- Fixed mark against which a machine's feed dial is read.
- Datum: middle of the top edge of the end wall that faces the dial; x away from the dial, y along the edge.
- Land: flat painted iron, 28 mm in x and 32 mm in y, which can be drilled.
- Dial: 66 mm diameter, its rim starting 0.65 mm beyond the edge and its top level with the land. It has 40 ticks, each 1 mm wide and about 5 mm apart, which start 7 mm from the rim's near edge.
- Fixings in stock: grooved drive rivets 2 x 5 mm, with 3.6 mm heads.
- Read from above at arm's length, through grit and oily wiping; no load.
- 300 a year.

Only a line that stays legible is needed, so this is a small aluminium plate, 10 x 26 x 0.8 mm. One laser set-up cuts and engraves it, and tumbling takes off the burrs.

The line is 0.2 mm wide, a fifth of a dial tick, so the eye can centre it on the tick. It is cut 0.3 mm deep, because a printed line would wear off with wiping, and it leaves 0.5 mm of metal below. It runs 6.5 mm and stops 0.5 mm short of the plate's edge on the dial's side.

Two holes of 2.2 mm take the rivets. They sit 9 mm either side of the line, so the heads do not hide it, and keep 2.9 mm of plate to the nearest edges. The corners are rounded to 1 mm, to spare the cloth and the hand.

The model, in FreeCAD:

```python
"""Dial index, from the middle of its underside, with x toward the dial, against the brief's x. The origin lies 5 mm in from the datum, so the plate ends flush with the land's edge."""

import FreeCAD as App
import Part
from FreeCAD import Vector

PLATE_T = 0.8
TICK_W = 0.2
TICK_DEPTH = 0.3
RIVET_D = 2
DIAL_INDEX = (10, 26)

DIAL_INDEX_RIVETS = [(-1, -9), (-1, 9)]

DIAL_MARK = [((-2, 0), (4.5, 0))]


def plate(size, holes):
    length, width = size
    body = Part.makeBox(length, width, PLATE_T, Vector(-length / 2, -width / 2, 0))
    corners = [e for e in body.Edges if e.BoundBox.ZLength > PLATE_T / 2]
    body = body.makeFillet(1, corners)
    for x, y in holes:
        body = body.cut(Part.makeCylinder(RIVET_D / 2 + 0.1, PLATE_T, Vector(x, y, 0)))
    return body


def ticks(lines):
    """Engraved lines in a plate's face."""
    tools = []
    for a, b in lines:
        along = Vector(*b, 0) - Vector(*a, 0)
        tool = Part.makeBox(along.Length, TICK_W, TICK_DEPTH, Vector(0, -TICK_W / 2, 0))
        tool.Placement = App.Placement(
            Vector(*a, PLATE_T - TICK_DEPTH), App.Rotation(Vector(1, 0, 0), along)
        )
        tools.append(tool)
    return tools


result = plate(DIAL_INDEX, DIAL_INDEX_RIVETS).cut(ticks(DIAL_MARK))
Part.show(result)
```
